Used pipette tips fall into a bin at the bottom of a laboratory machine. Users draw it out at the front, change the bag inside and slide it back. It should hold at least 6 litres.

The datum is the bay's floor.
- The bay is 147 mm wide between its guides and 390 mm long.
- A 6 mm high lip crosses the front, so the bin is lifted over it.
- The opening's upper edge is 137 mm above the floor.
- Tips arrive from above, about 325 mm behind the lip, through an opening 75 x 25 mm.
- A UV-C lamp shines into the bin, and it is wiped with disinfectant.
- 200 a year.

UV-C makes most plastics brittle in time, and 200 a year would not repay a mould. I fold the bin from 1 mm stainless sheet, which stands both lamp and disinfectant without a coat.

It is 145 mm wide and 388 mm long, 1 mm clear of the bay on every side. The height is a compromise with the lip: lifted 7 mm to clear it, a 128 mm bin reaches 135 mm and still passes under the opening's edge at 137 mm. Inside, 143 x 386 x 127 mm make 7.0 litres. That is filled level, and the tips heap up under their opening, which lies 171 mm above the bay's floor. If they lie at 45 degrees, the heap reaches it at about 3 litres. But the bin must come out well before: lifted 7 mm, it brings a heap of only 130 mm under the front opening's edge, and the tips lie that high at about 1.6 litres. Above that, the edge rakes used tips off the heap, and they can fall into the bay. The bin thus misses the 6 litres by nearly three quarters. Level, 6 litres lie only 109 mm deep and would pass. But to level the tips only before the bin is drawn out would give no more than 3 litres, as the heap then shuts their opening, and no shape of the bin changes that. For 6 litres they must be levelled as they fall, which takes a driven rake. The lead engineer must choose: such a rake, for which room must be found over the bin, or only 1.5 litres a bag. Until that is settled, the bag must be changed at 1.5 litres, and the manual must say so.

The four walls fold up from one blank. Their corners stay open, as the bag keeps in any liquid, and that saves welding and grinding. A rounded slot of 80 x 22 mm near the top of the front wall takes the fingers. Slot and rim are bare 1 mm edges, and left as cut, with square upper corners on the walls, they could cut fingers, gloves and bag. So I round those eight corners to 5 mm, and have all edges deburred.

The model, in build123d:

```python
"""Bin."""

import math
from build123d import *

UP = (0, 0, 1)
RIGHT = (1, 0, 0)
BACK = (0, 1, 0)
BOTH = (-1, 1)
CUT = Mode.SUBTRACT
BIN_W = 145
BIN_L = 388
BIN_H = 128
BIN_R = 5


def outline(points):
    """A face through points (x, y) or (x, y, corner radius)."""
    corners, turns = [Vector(*p[:2]) for p in points], []
    for k, (point, corner) in enumerate(zip(points, corners)):
        a, b = (corners[k - 1] - corner).normalized(), (corners[(k + 1) % len(corners)] - corner).normalized()
        r, half = (*point, 0)[2], math.radians(a.get_angle(b)) / 2
        turns.append((corner + a * (r / math.tan(half)), corner + (a + b).normalized() * (r / math.sin(half) - r), corner + b * (r / math.tan(half))) if r else (corner, None, corner))
    edges = []
    for (start, middle, end), following in zip(turns, turns[1:] + turns[:1]):
        edges += [Edge.make_three_point_arc(start, middle, end)] if middle else []
        edges += [Edge.make_line(end, following[0])] if (end - following[0]).length > 1e-6 else []
    return Face(Wire(edges))


def rectangle(xs, ys, r=0):
    return [(xs[0], ys[0], r), (xs[1], ys[0], r), (xs[1], ys[1], r), (xs[0], ys[1], r)]


def centred(w, h, r=0, x=0, y=0):
    return rectangle((x - w / 2, x + w / 2), (y - h / 2, y + h / 2), r)


def prism(outlines, span, axis="Z", mode=Mode.ADD):
    """Extrudes one outline, or a list of them, over a span of an axis. Outlines lie in xy, yz or xz."""
    plane, way = {"Z": (Plane.XY.offset(span[0]), UP), "X": (Plane.YZ.offset(span[0]), RIGHT), "Y": (Plane.XZ.offset(-span[0]), BACK)}[axis]
    faces = [outlines] if isinstance(outlines, Face) else [outline(points) for points in (outlines if isinstance(outlines[0], list) else [outlines])]
    faces = [plane.from_local_coords(face) for face in faces]
    extrude(faces, span[1] - span[0], way, mode=mode)


def flange(start, end, out, up, reach, t, r=None):
    """Folds a flange toward up along the outer edge from start to end, at which the sheet ends toward out."""
    r, start, along, out, up = r or t, Vector(start), Vector(end) - Vector(start), Vector(out), Vector(up)
    plane, way, spare = Plane(start, out, out.cross(up)), along.normalized(), 4 * t
    corner = plane.from_local_coords(outline(rectangle((-r - t, 0), (0, t)))).translate(way * -spare)
    extrude(corner, along.length + 2 * spare, way, mode=CUT)
    section = [(-r - t, 0), (0, 0, r + t), (0, reach), (-t, reach), (-t, t, r), (-r - t, t)]
    extrude(plane.from_local_coords(outline(section)), along.length, way)


(x, y), t = (BIN_W / 2, BIN_L / 2), 1
with BuildPart() as box:  # takes a waste bag; all edges are deburred
    prism(centred(BIN_W, BIN_L), (0, t))
    for s in BOTH:
        flange((s * x, 3 - y, 0), (s * x, y - 3, 0), (s, 0, 0), UP, BIN_H, t)
        flange((3 - x, s * y, 0), (x - 3, s * y, 0), (0, s, 0), UP, BIN_H, t)
    prism(centred(80, 22, 11, 0, BIN_H - 28), (-y, t - y), "Y", CUT)
    fillet([e for e in box.edges().group_by(Axis.Z)[-1] if e.length < 2 * t], BIN_R)  # the walls' upper corners, for hands and bag

result = box.part
```
